This part carries a 34 kg wafer robot, with 40 N m of tilt, on four hollow M14 x 1 levelling screws on a 213 mm square. The tool frame lies 1 to 6 mm below.

Datum: middle of the top face, y to the rear. On top stand:
- covers 245 across
- backbone: M6 at (±31, 93), (±33, 106), (±55, 94); 6 mm dowels at (±44, 100)
- posts: M5 at (±113, ±12)
- buffers: M5 studs at (±96, 52)
- 80 mm fan at (34, 2), holes on a 71.5 square; it blows down, and its air must leave at the rear
- M4 screws: (±63, -119), (±53, -105), (±25, -78), (96.5, -34.9), (96.5, -22.9), (12, -47)
- M4 earth lugs: (58, -48), (70, -48), (82, -48), (64, -70), (76, -70), (81, -12)
- motor mount at (-66.7, -34), turned 243°: M4 at its own (-22, ±36.5), (11, ±36.5)

A drive screw ends 1 mm above (0, 97); a 1.9 mm belt must slip under it. 300 a year.

Everything bolts to this plate, so I mill it from 6061-T6, 250 mm square and 20 mm thick, and anodise it. The corners are cut by 18.5 mm.

The frame is too close below for the fan to blow freely. A duct 14 mm deep in the underside therefore leads its air to the rear edge. It forks into mouths 46 and 28 mm wide, which pass between and beside the backbone's screws. The 6 mm roof left over the duct has seven slots, 9 mm wide, under the fan.

The levelling screws get the full 20 mm of thread. Screws for backbone and posts come from below with their heads sunk, so nothing touches the frame. The posts' counterbores also have room for serrated washers, which carry the earth through the anodising.

A dip 30 mm across and 1.5 mm deep under the drive screw opens the 1 mm gap to 2.5 mm, and the belt slips through.

CAD program (build123d, mm):

```python
"""Base plate. z counts from the underside; the brief's datum, the top face, lies on z = 20."""

import math
from build123d import *

UP = (0, 0, 1)
DOWN = (0, 0, -1)
STANDING = (Align.CENTER, Align.CENTER, Align.MIN)
SIDES = (-1, 1)


def both_sides(*points):
    return [(s * x, y) for s in SIDES for x, y in points]


def corners(x, y):
    return both_sides((x, -y), (x, y))


def level(points, z):
    return [(x, y, z) for x, y in points]


PITCH = {2.5: 0.45, 3: 0.5, 4: 0.7, 5: 0.8, 6: 1}
CLEAR = {2.5: 2.9, 3: 3.4, 4: 4.5, 5: 5.5, 6: 6.6}
COUNTERBORE = {2.5: 5, 3: 6, 4: 8, 5: 10, 6: 11}
SUNK = 0.4  # a cap head lies this far under the face
STARS = {3: (6, 0.4, 9), 4: (8, 0.5, 11), 5: (10, 0.6, 11)}  # serrated washers DIN 6798 A, at each joint that carries the earth: diameter, thickness, teeth
STAR_BORE = {3: 6.5, 5: 11}
EDGE, BURR = 0.5, 0.2  # broken edges and lead-ins; the mouths of holes in the underside and of the slots in the duct's roof
PRESS = 0.02
BASE_W, BASE_T, BASE_CORNER = 250, 20, 18.5
FOOT_PITCH = 213
FOOT_THREAD = 14
FEET = corners(FOOT_PITCH / 2, FOOT_PITCH / 2)
FAN_AT = (34, 2)
FAN_PITCH = 71.5
FAN_HOLES = corners(FAN_PITCH / 2, FAN_PITCH / 2)
EARTHED = ("connector", "lift motor", "turn motor", "right motor", "left motor")
BASE_STUDS = [(58 + 6 * k, -70 if k % 2 else -48) for k in range(len(EARTHED))]  # each of these earth cores has a screw of its own
ONWARD_STUD = (81, -12)  # for the core to the carriage
VENT_W, VENT_PITCH, VENT_LENGTHS = 9, 11, (32, 60, 73, 76, 73, 60, 32)
VENTS = [(FAN_AT[0], FAN_AT[1] + (k - len(VENT_LENGTHS) // 2) * VENT_PITCH) for k in range(len(VENT_LENGTHS))]
DUCT_H, DUCT_R, DUCT_FORK, DUCT_CORNER, DUCT_MOUTHS = 14, 40, (50, 84), 9, ((-23, 23), (63, 91))
LOWER_FLAT = 120
LOWER_T = 2
POST_T = 10
POST_X = LOWER_FLAT - LOWER_T - POST_T / 2
POST_BOLT = 12
SEAT_Y = 86
BACKBONE_BOLTS = both_sides((31, 93), (33, 106), (55, 94))
BACKBONE_DOWELS = both_sides((44, 100))
BLOCK_H = 28
SCREW_Y = 97
BELT_DIP = (30, 1.5)  # in the base, so that the belt passes under the screw's end
BUMPER_X = 96
LIFT_MOTOR_ANGLE = 243
MOUNT_BOLTS = [(x, s * 36.5) for x in (-22, 11) for s in SIDES]
CHAIN_X = 83.5
CHAIN_R = 38
CHAIN_OUT = (19, 41)
CHAIN_END_T, CHAIN_PLAY = 2.5, 0.4  # the bracket of its moving end
ANGLE_BOLT = 17
CHAIN_LEG = (4, 22)
CHAIN_FOOT_PITCH = 12
CARRIAGE_T = 12
CARRIAGE_BACK = SEAT_Y - BLOCK_H
CARRIAGE_FRONT = CARRIAGE_BACK - CARRIAGE_T
LIFT_BUMPERS = both_sides((BUMPER_X, CARRIAGE_FRONT + CARRIAGE_T / 2))
CHAIN_Y = CARRIAGE_FRONT - CHAIN_END_T - CHAIN_PLAY - 2 * CHAIN_R - CHAIN_OUT[0]
CHAIN_BOLTS = [(CHAIN_X + sum(CHAIN_LEG) / 2, CHAIN_Y + ANGLE_BOLT + on) for on in (0, CHAIN_FOOT_PITCH)]
BRANCH_CLIP = (12, -47)
BOX_BOLTS = both_sides((63, -119), (53, -105))
VALVE_PLATE_AT = (0, -95)
VALVE_BOLT = 25
VALVE_BOLTS = both_sides((VALVE_BOLT, VALVE_PLATE_AT[1] + ANGLE_BOLT))
BELT_PITCH = 3
LIFT_TEETH = 30
LIFT_BELT = 128


def pitch_r(teeth):
    return teeth * BELT_PITCH / (2 * math.pi)


def loop(wheels):
    """A band anticlockwise round wheels (x, y, r; r < 0 presses on its back): for each, its heading on arrival, its wrap, and the run to the next."""
    runs = []
    for (x, y, r), (x2, y2, r2) in zip(wheels, wheels[1:] + wheels[:1]):
        apart = math.hypot(x2 - x, y2 - y)
        runs.append((math.atan2(y2 - y, x2 - x) + math.asin((r - r2) / apart), math.sqrt(apart**2 - (r - r2) ** 2)))
    return [(runs[k - 1][0], (runs[k][0] - runs[k - 1][0]) % math.copysign(math.tau, wheel[2]), runs[k][1]) for k, wheel in enumerate(wheels)]


def taut(wheels_at, teeth, slack, tight):
    """The wheels at the setting, between slack and tight, at which a belt of so many teeth is taut."""
    for _ in range(40):
        middle = (slack + tight) / 2
        wheels = wheels_at(middle)
        length = sum(wheel[2] * wrap + run for wheel, (_, wrap, run) in zip(wheels, loop(wheels)))
        slack, tight = (middle, tight) if length < teeth * BELT_PITCH else (slack, middle)
    return wheels


def two_wheels(driven, driver, teeth):
    return taut(lambda c: [(0, 0, pitch_r(driven)), (c, 0, pitch_r(driver))], teeth, 40, 200)


LIFT_WHEELS = two_wheels(LIFT_TEETH, LIFT_TEETH, LIFT_BELT)
LIFT_DRIVE = Pos(0, SCREW_Y) * Rot(0, 0, LIFT_MOTOR_ANGLE)  # x runs from the ball screw to its motor
LIFT_MOUNT = LIFT_DRIVE * Pos(LIFT_WHEELS[1][0], 0)


def drill(d, depth, mouths, way=DOWN):
    with Locations(*[Plane(mouth, z_dir=way) for mouth in mouths]):
        Cylinder(d / 2, depth, align=STANDING, mode=Mode.SUBTRACT)


def tap(m, depth, mouths, way=DOWN):
    """A blind thread, with its core hole three pitches deeper."""
    drill(m, depth, mouths, way)
    drill(m - PITCH[m], depth + 3 * PITCH[m], mouths, way)


def counterbore(m, depth, mouths, way=DOWN):
    drill(CLEAR[m], depth, mouths, way)
    drill(COUNTERBORE[m], m + SUNK, mouths, way)


def earthed_counterbore(m, depth, mouths, way=DOWN):
    """With room for a serrated washer under the head."""
    drill(CLEAR[m], depth, mouths, way)
    drill(STAR_BORE[m], m + SUNK + STARS[m][1], mouths, way)


def bore(d, depth, mouths, way=DOWN):
    """A reamed or bored hole, with its lead-in."""
    drill(d, depth, mouths, way)
    with Locations(*[Plane(mouth, z_dir=way) for mouth in mouths]):
        Cone(d / 2 + EDGE, d / 2, EDGE, align=STANDING, mode=Mode.SUBTRACT)


def layer(sketch, z0, z1, mode=Mode.ADD):
    extrude(Pos(0, 0, z0) * sketch, amount=z1 - z0, dir=UP, mode=mode)


def rim_edges(part, *ends):
    """The outlines of the lowest (0) and highest (-1) face."""
    faces = part.faces().filter_by(Plane.XY).sort_by(Axis.Z)
    return [edge for end in ends for edge in faces[end].outer_wire().edges()]


def mouth_edges(part, z):
    """The mouths of the holes in the flat faces at that height."""
    faces = part.faces().filter_by(Plane.XY).filter_by_position(Axis.Z, z - 0.01, z + 0.01)
    return [edge for face in faces for wire in face.inner_wires() for edge in wire.edges()]


def outline(*points):
    """A polygon of corners (x, y) or (x, y, radius)."""
    with BuildSketch() as sketch:
        with BuildLine():
            Polyline(*[p[:2] for p in points], close=True)
        make_face()
        for x, y, radius in [p for p in points if len(p) == 3]:
            fillet(sketch.vertices().sort_by_distance((x, y, 0))[0], radius)
    return sketch.sketch


def slots(length, width, centres, angle=0):
    with BuildSketch() as sketch:
        with Locations(*centres):
            SlotOverall(length, width, rotation=angle)
    return sketch.sketch


def duct_plan():
    """From under the fan to two mouths, between the backbone's bolts and beside them."""
    (x, y), (wide, fork), ((a, b), (c, d)), r = FAN_AT, DUCT_FORK, DUCT_MOUTHS, DUCT_CORNER
    with BuildSketch() as sketch:
        add(outline((x - DUCT_R, y), (x + DUCT_R, y), (d, wide, r), (d, BASE_W), (c, BASE_W), (c, fork, r), (b, fork, r), (b, BASE_W), (a, BASE_W), (a, wide, r)))
        with Locations(FAN_AT):
            Circle(DUCT_R)
    return sketch.sketch


def point_in(frame, *point):
    return [round(v, 4) for v in (frame * Pos(*point)).position]


with BuildPart() as part:
    with BuildSketch() as plan:
        Rectangle(BASE_W, BASE_W)
        chamfer(plan.vertices(), BASE_CORNER)
    extrude(amount=BASE_T)
    layer(duct_plan(), 0, DUCT_H, Mode.SUBTRACT)
    chamfer([edge for edge in part.edges().filter_by(Axis.Z).group_by(Axis.Y)[-1] if math.isclose(edge.length, DUCT_H)], EDGE)
    chamfer(part.edges().group_by(Axis.Z)[0] + rim_edges(part, -1), EDGE)
    drill(FOOT_THREAD, BASE_T, level(FEET, BASE_T))
    counterbore(6, BASE_T, level(BACKBONE_BOLTS, 0), UP)
    bore(6 - PRESS, BASE_T, level(BACKBONE_DOWELS, BASE_T))
    earthed_counterbore(5, BASE_T, level(corners(POST_X, POST_BOLT), 0), UP)
    tap(5, 12, level(LIFT_BUMPERS, BASE_T))
    drill(*BELT_DIP, [(0, SCREW_Y, BASE_T)])
    tap(4, 12, [point_in(LIFT_MOUNT, *bolt, BASE_T) for bolt in MOUNT_BOLTS])
    for centre, length in zip(VENTS, VENT_LENGTHS):  # exhaust grille
        layer(slots(length, VENT_W, [centre]), 0, BASE_T, Mode.SUBTRACT)
    chamfer(mouth_edges(part, 0) + mouth_edges(part, DUCT_H), BURR)
    tap(4, 12, level([(FAN_AT[0] + x, FAN_AT[1] + y) for x, y in FAN_HOLES] + CHAIN_BOLTS + VALVE_BOLTS + BOX_BOLTS + BASE_STUDS + [ONWARD_STUD, BRANCH_CLIP], BASE_T))

result = part.part
```
